Under the table of a stone-carving machine, water full of abrasive grit has to be caught and led into two troughs, 300 x 1,770 mm outside with 2 mm walls, welded beneath at 190 mm to each side of the middle. The datum is the front edge at mid-width, on top of the frame, which is 900 x 1,800 mm: three flat pads carry the floor at 0 and 400 mm to each side, and bars that bear the table and up to 300 kg of stone lie over them, held by M5 screws through the floor every 183 mm, from 34 to 1,681 mm back. The front cover's top meets the rim 115 mm up, and moving columns pass 495 mm from the middle; 60 a year.

Standing water and grit would soon get under paint, so the tray is 304 stainless steel. At 60 a year, laser cutting and folding suit it; the four corners are TIG welded watertight and the whole is passivated.

It is one 2 mm sheet, about 1,123 x 2,023 mm in the flat, with all four edges folded up to the 115 mm rim, which leaves 900 x 1,800 mm outside. The sides stay 45 mm inside the columns' path. The stone's weight passes straight through the floor from bar to pad, so 2 mm is not asked to bend under it.

The two openings are 294 x 1,764 mm. A trough is 296 mm wide inside, so the floor overhangs its walls by 1 mm and no ledge catches grit. A drop clings across so short a lip, so the seam gets wet and must be welded watertight all round. The thirty screw holes are 6.6 mm for M5, which takes up the error of a large welded sheet. They pierce a floor that must hold water, so the bars and the screws' heads are bedded in sealant, which is not drawn. The rim is broken by 0.3 mm.

The model, in CadQuery:

```python
"""Tray. The origin is the middle of the floor's underside, 900 mm behind the brief's datum; y runs to the rear and z up."""

import cadquery as cq

BOTH = (1, -1)
STANDING = (True, True, False)
CLEARANCE = {4: 4.5, 5: 5.5, 6: 6.6, 8: 9, 10: 11}
RIM_BREAK = 0.3  # on the cut edges that a hand meets
SHEET_R = 2
CORNER_GAP = 0.15
BODY_W, BODY_L, FRAME_TOP, RIM = 900, 1800, 685, 800
SIDE, MID = BODY_W / 2, BODY_L / 2
SIDE_TUBE = (150, 100, 5, 8)
MEMBER_X = SIDE - SIDE_TUBE[1] / 2
TRAY_T = 2
TROUGH_W = 300
TROUGH_L = 1770
TROUGH_X = 190
SLATS = 28
SLAT_PITCH = 61
FIRST_SLAT = 34
BEARER_XS = (-MEMBER_X, 0, MEMBER_X)
SLAT_YS = [FIRST_SLAT - MID + k * SLAT_PITCH for k in range(SLATS)]
BEARER_SCREW_YS = SLAT_YS[::3]


def band(plane, half, depth, thickness):
    """The section of a bent sheet: a floor with an edge folded up at each end."""
    bend = SHEET_R + thickness
    return (
        cq.Workplane(plane)
        .moveTo(-half, depth)
        .lineTo(-half, bend)
        .tangentArcPoint((bend, -bend))
        .lineTo(half - bend, 0)
        .tangentArcPoint((bend, bend))
        .lineTo(half, depth)
        .lineTo(half - thickness, depth)
        .lineTo(half - thickness, bend)
        .tangentArcPoint((-SHEET_R, -SHEET_R))
        .lineTo(bend - half, thickness)
        .tangentArcPoint((-SHEET_R, SHEET_R))
        .lineTo(thickness - half, depth)
        .close()
    )


def pan(length, width, depth, thickness):
    """A sheet on z = 0 with its edges folded up; the flanges meet corner to corner."""
    x, y, bend = length / 2, width / 2, SHEET_R + thickness
    ends = (
        cq.Workplane("XY", origin=(0, 0, bend))
        .pushPoints([(0, end * (y - thickness / 2)) for end in BOTH])
        .box(length - 2 * (thickness + CORNER_GAP), thickness, depth - bend, centered=STANDING)
    )
    sides = (
        cq.Workplane("XY", origin=(0, 0, bend))
        .pushPoints([(side * (x - thickness / 2), 0) for side in BOTH])
        .box(thickness, width - 2 * (thickness + CORNER_GAP), depth - bend, centered=STANDING)
    )
    return (
        band("XZ", x, depth, thickness)
        .extrude(y - bend, both=True)
        .union(band("YZ", y, depth, thickness).extrude(x - bend, both=True))
        .union(ends)
        .union(sides)
    )


screw_holes = (
    cq.Workplane("XY")
    .pushPoints([(x, y) for x in BEARER_XS for y in BEARER_SCREW_YS])
    .circle(CLEARANCE[6] / 2)  # a size over its screw, for the welded tray's tolerance
    .extrude(TRAY_T)
)

trough_openings = (
    cq.Workplane("XY")
    .rarray(2 * TROUGH_X, 1, 2, 1)
    .rect(TROUGH_W - 3 * TRAY_T, TROUGH_L - 3 * TRAY_T)
    .extrude(TRAY_T)
    .edges("|Z")
    .fillet(SHEET_R)
)

tray = (
    pan(BODY_W, BODY_L, RIM - FRAME_TOP, TRAY_T)
    .cut(screw_holes)
    .cut(trough_openings)
    .edges(">Z")
    .filter(lambda edge: edge.Length() > SIDE)
    .chamfer(RIM_BREAK)
)

result = tray
```
